Each side of a mine-hunting vehicle carries two sonar transducers that must keep their line to each other. Design the back they share.

Stations are from the middle of the section. Two frames, at 203 mm aft and 203 mm ahead, offer flat seats 20 mm wide with two M8 threads each, 70 mm apart across. The seats face 35° below the horizontal.
- Receive array: 610 x 150 mm, 19.5 kg, centred 285 mm aft; M8 screws 550 x 70 mm apart. Its 38 mm plug leaves at the back, 380 mm aft.
- Projector: 420 x 150 mm, 22 kg, centred 250 mm ahead; M8 screws 360 x 70 mm apart.

There is room for 22 mm between seats and transducers. A lift reaches 2 g. Sea water; 24 a year.

A flat bar does this job, since seats and transducers are all flat. I saw it from 100 x 20 mm 6061, 1,050 mm long, so that it ends level with both transducers, then drill and hard anodise it.

The worst place is the aft frame. At 2 g half the array's weight, 191 N, hangs 357 mm behind it: 68 N m. Two countersinks leave 64 mm of width there, so the stress is 68,000/(64 x 20²/6) = 16 MPa. That is low, as it should be for a part whose task is to stay straight.

The frame screws lie under the transducers, so they are countersunk flush. The transducers' own screws go into M8 threads through the full 20 mm. A 42 mm hole passes the array's plug with 2 mm all round. The beam is screwed hard to both frames, without rubber, which would let the two sides drift apart.

The part in CadQuery (millimetres):

```python
"""Sonar beam. The stiff back of one side's receive array and projector, screwed hard to both frames.

The origin is the middle of the face that lies on the frames, 65 mm aft of the section's middle. X points forward, and Z toward the transducers.
"""

import cadquery as cq

TRAY_PITCH = 406
FRAME_X = TRAY_PITCH / 2
BEAM = (1050, 100, 20)
BEAM_X = -65
BEAM_SCREW_Y = 35
BEAM_WAY = 42
ARRAY_X = -285
ARRAY_LONG = 610
PROJECTOR_X = 250
PROJECTOR_LONG = 420
ARRAY_LEAD_X = -380
CLEARANCE = {2.5: 2.9, 3: 3.4, 4: 4.5, 5: 5.5, 6: 6.6, 8: 9, 10: 11}


def corners(size):
    return [(i * size[0] / 2, j * size[1] / 2) for i in (-1, 1) for j in (-1, 1)]


def countersunk(piece, places, size, under=0):
    """For an ISO 10642 head, so far under the face."""
    top = piece.faces(">Z").workplane(origin=(0, 0, 0))
    return top.pushPoints(places).cskHole(CLEARANCE[size], round(2.24 * size + 2 * under, 2), 90)


def tapped(piece, places, size):
    return piece.faces(">Z").workplane(origin=(0, 0, 0)).pushPoints(places).hole(size)


def sonar_holes(long):
    return corners((long - 60, 2 * BEAM_SCREW_Y))


BEAM_SCREWS = [(x - BEAM_X, s * BEAM_SCREW_Y) for x in (-FRAME_X, FRAME_X) for s in (-1, 1)]
SONARS = [(ARRAY_X, ARRAY_LONG), (PROJECTOR_X, PROJECTOR_LONG)]

beam = (
    cq.Workplane("XY")
    .rect(*BEAM[:2])
    .moveTo(ARRAY_LEAD_X - BEAM_X, 0)
    .circle(BEAM_WAY / 2)  # the array's plug passes
    .extrude(BEAM[2])
)
beam = countersunk(beam, BEAM_SCREWS, 8)
beam = tapped(beam, [(x - BEAM_X + hx, hy) for x, long in SONARS for hx, hy in sonar_holes(long)], 8)

result = beam
```
